A bag sealer's cutter rail is bolted beside the arm, and at the rear the same M6 bolt is the arm's pivot. This part sits on that bolt between the two. From the arm's side face, a fixed plain bush of 10 mm bore reaches from 2.5 to 17.5 mm, and the part turns in it by 30 degrees at each stroke. The rail has an 11 mm high mouth toward the arm; the part goes through it and bears on the inside of the rail's back wall, 26.5 mm from the arm. The bolt clamps it end to end. A second bush, inside the arm, takes most of the arm's load; this part carries up to 150 N across its axis, and the cutter's carriage runs against its side inside the rail with up to 60 N. The bush is PTFE lined and gets no oil. 1,500 a year, indoors.

The part is journal, distance piece and end stop at once, so it must be round, square-ended and hard enough to be clamped. Free-cutting steel 11SMnPb30, turned from bar and parted off in one go, does that cheaply; 5 µm of zinc keeps rust out of the dry bush.

The outside is 9.94 mm, which leaves 0.06 mm of running play in the bush and passes the rail's 11 mm mouth. One diameter runs the whole length, so there is no shoulder to turn. The bore is 6.4 mm for the M6 bolt, leaving a wall of 1.8 mm.

The length of 26.5 mm puts the clamping force straight from the arm into the rail's back wall. Chamfers of 0.3 mm keep the ends from scraping the bush's lining as it goes in. 150 N over 10 x 15 mm of bush is only 1 MPa.

The part in CadQuery (millimetres):

```python
"""Rear spacer."""

import cadquery as cq

ARM_W = 20
SLEEVE_D = 10
BOLT_HOLE = 6.4
RAIL_Y = 28
RAIL_W = 10
RAIL_WALL = 1.5
SPACER_L = RAIL_Y + RAIL_W - RAIL_WALL - ARM_W / 2


def ring(outside, bore, length, edge=0):
    piece = cq.Workplane("XY").circle(outside / 2).extrude(length)
    if edge:
        piece = piece.edges("%CIRCLE").chamfer(edge)
    return piece.faces(">Z").workplane().hole(bore)


length = SPACER_L

result = ring(SLEEVE_D - 0.06, BOLT_HOLE, length, 0.3)
```
